The shaft of a 5000 r/min servo motor carries 78.4 N across at 17 mm in front of the mounting face, 39.2 N along and 0.96 N m. Stations behind that face fix its neighbours: a customer's hub on 8 h6 from -25 to -5 mm, with a 3 x 3 x 16 key and an M3 screw in the end; a seal for 9 mm from -2.5 to 0.5; a 10 mm bearing from 2.2 to 8.2, held both ways, with a 0.8 mm snap ring in front; a keyed rotor core with its end rings, bore 10 mm, from 13 to 52, whose key is 1.96 mm wide and reaches in to radius 4.45; an 8 mm bearing from 66 to 72, pushed forward by a spring; and an encoder hub, bore 6 mm, from 77.9, clamped by a set screw at 80.8. The yearly need is 50,000.

Everything is pushed on from one end or the other, so the diameters fall away from a 12 mm collar between 8.2 and 13 mm. The collar stops the front bearing on one side and the rotor on the other.

C45 is turned and milled, the seal's land is hardened and the seats are ground between centres. The rear end has a centre of its own; at the front the M3 hole serves as one. On a square mouth the shaft would not run true, so the hole has a 60° countersink, 4 mm across, which stays 0.2 mm clear of the keyway's floor. The largest bending stress, where the 9 mm seal land ends, is 78.4 × 17.5 / 71.6 = 19 MPa.

The rotor's seat is 10.02 mm for a press fit. Behind it a 9.8 mm neck lets the core pass freely, and its end is the rear bearing's shoulder; that edge is broken by only 0.1 mm, so the face reaches past the ring's rounded corner. The core's groove, 2 mm wide, is open to the rear. Its floor, 4.35 mm from the axis, lies above the 8 mm journal and leaves it whole. A flat 2.6 mm from the axis gives the encoder hub its angle.

The part in build123d (millimetres):

```python
"""Shaft."""

import math
from build123d import *

LEAD_IN = 0.3
FLANGE_T = 5
SPIGOT_H = 3
FRONT_BEARING = dict(bore=10, inner=13.8, outer=22)  # 6900
REAR_BEARING = dict(bore=8, inner=11.5, outer=19)  # 698
BEARING_W = 6
BEARING_NIP = 0.2  # the outer ring stands proud by more than its width tolerance of 0.12, so that the retainer springs on every ring
RETAINER_AT = FLANGE_T + SPIGOT_H
FRONT_BEARING_AT = RETAINER_AT + BEARING_NIP - BEARING_W
RELIEF_H = 0.5
REAR_BEARING_AT = 66
SHEET_T, SHEETS = 0.35, 100
STACK_AT, STACK_L = 15, SHEETS * SHEET_T
SHAFT_D, SHAFT_OUT, SHAFT_USABLE = 7.995, 25, 20  # the middle of h6
KEY_W = 3
KEY_L = 16
KEYWAY_W, KEYWAY_DEPTH = 2.98, 1.8  # P9
END_THREAD_D, END_THREAD_L = 3, 8
END_CENTRE_D = 4  # the thread's mouth is the front centre for grinding, and stays clear of the keyway's floor
SEAL_LAND_D, COLLAR_D, CORE_SEAT_D, NECK_D, STUB_D = 9, 12, 10.02, 9.8, 5.99
JOURNAL_OVER, JOURNAL_AT = 0.005, 0.5  # k5
NECK_BREAK = 0.1  # the neck's end face reaches past the largest corner of the rear bearing's ring (ISO 582)
SNAP_GROOVE_D = 9.5
SNAP_GROOVE_W = 0.9
CORE_GROOVE_W, CORE_GROOVE_FLOOR, CORE_GROOVE_AT = 2, 4.35, 13.5  # for the key in the core's bore
SHAFT_END_AT, CENTRE_HOLE_D, STUB_FLAT, STUB_FLAT_AT = 85, 2.5, 2.6, 78  # the flat clocks the disc's hub to the poles
BALANCE_T = 2
COLLAR_END_AT = STACK_AT - BALANCE_T
CORE_SEAT_END_AT = STACK_AT + STACK_L + BALANCE_T + 1


def slope(angle):
    return math.tan(math.radians(angle))


def level(z):
    return Plane.XY.offset(z)


def half_section(*points):
    """(radius, z) corners of a round piece."""
    with BuildSketch(Plane.XZ) as section:
        Polygon(*points, align=None)
    return section.sketch


def discs(z, diameter, centres=((0, 0),), bore=0):
    with BuildSketch(level(z)) as sketch:
        with Locations(*centres):
            Circle(diameter / 2)
            if bore:
                Circle(bore / 2, mode=Mode.SUBTRACT)
    return sketch.sketch


SHAFT_STEPS = [
    (SHAFT_D, -SHAFT_OUT, SHAFT_USABLE - SHAFT_OUT),
    (SEAL_LAND_D, SHAFT_USABLE - SHAFT_OUT, JOURNAL_AT),
    (FRONT_BEARING["bore"] + JOURNAL_OVER, JOURNAL_AT, FRONT_BEARING_AT + BEARING_W),
    (COLLAR_D, FRONT_BEARING_AT + BEARING_W, COLLAR_END_AT),
    (CORE_SEAT_D, COLLAR_END_AT, CORE_SEAT_END_AT),
    (NECK_D, CORE_SEAT_END_AT, REAR_BEARING_AT),
    (REAR_BEARING["bore"] + JOURNAL_OVER, REAR_BEARING_AT, REAR_BEARING_AT + BEARING_W + RELIEF_H),
    (STUB_D, REAR_BEARING_AT + BEARING_W + RELIEF_H, SHAFT_END_AT),
]


def shaft_profile(steps):
    """(radius, z) along the shaft, with a lead-in on every edge that a piece is pushed over."""
    points, sizes = [], [0, *(d for d, _, _ in steps), 0]
    for (d, start, end), before, after in zip(steps, sizes, sizes[2:]):
        r, front, rear = d / 2, min(LEAD_IN, (d - before) / 2), min(NECK_BREAK if d == NECK_D else LEAD_IN, (d - after) / 2)
        points += [(r - front, start), (r, start + LEAD_IN)] if front > 0 else [(r, start)]
        points += [(r, end - LEAD_IN), (r - rear, end)] if rear > 0 else [(r, end)]
    return [p for p, q in zip(points, [(0, 0), *points]) if math.dist(p, q) > 0.001]


def key_outline(width):
    """DIN 6885 form AB, on the keyway's floor: square at the shaft's tip, round at the other end."""
    with BuildSketch(Plane.YZ.offset(SHAFT_D / 2 - KEYWAY_DEPTH)) as outline:
        with Locations((0, -SHAFT_OUT)):
            SlotOverall(2 * KEY_L, width, rotation=90)
            Rectangle(2 * KEY_W, 2 * KEY_L, align=(Align.CENTER, Align.MAX), mode=Mode.SUBTRACT)
    return outline.sketch


with BuildPart() as shaft:
    revolve(half_section((0, -SHAFT_OUT), *shaft_profile(SHAFT_STEPS), (0, SHAFT_END_AT)), Axis.Z)
    extrude(key_outline(KEYWAY_W), KEY_W, mode=Mode.SUBTRACT)
    extrude(discs(-SHAFT_OUT, END_THREAD_D), END_THREAD_L, mode=Mode.SUBTRACT)
    revolve(half_section((0, -SHAFT_OUT), (END_CENTRE_D / 2, -SHAFT_OUT), (0, END_CENTRE_D / 2 / slope(30) - SHAFT_OUT)), Axis.Z, mode=Mode.SUBTRACT)
    revolve(half_section((0, SHAFT_END_AT), (CENTRE_HOLE_D / 2, SHAFT_END_AT), (0, SHAFT_END_AT - CENTRE_HOLE_D / 2 / slope(30))), Axis.Z, mode=Mode.SUBTRACT)
    extrude(discs(FRONT_BEARING_AT, COLLAR_D, bore=SNAP_GROOVE_D), -SNAP_GROOVE_W, mode=Mode.SUBTRACT)
    with BuildSketch(Plane.YZ.offset(CORE_GROOVE_FLOOR)):
        with Locations((0, REAR_BEARING_AT)):
            SlotOverall(2 * (REAR_BEARING_AT - CORE_GROOVE_AT), CORE_GROOVE_W, rotation=90)
    extrude(amount=CORE_GROOVE_W, mode=Mode.SUBTRACT)
    with Locations((STUB_FLAT, 0, STUB_FLAT_AT)):
        Box(STUB_D, STUB_D, SHAFT_END_AT - STUB_FLAT_AT, align=(Align.MIN, Align.CENTER, Align.MIN), mode=Mode.SUBTRACT)

result = shaft.part
```
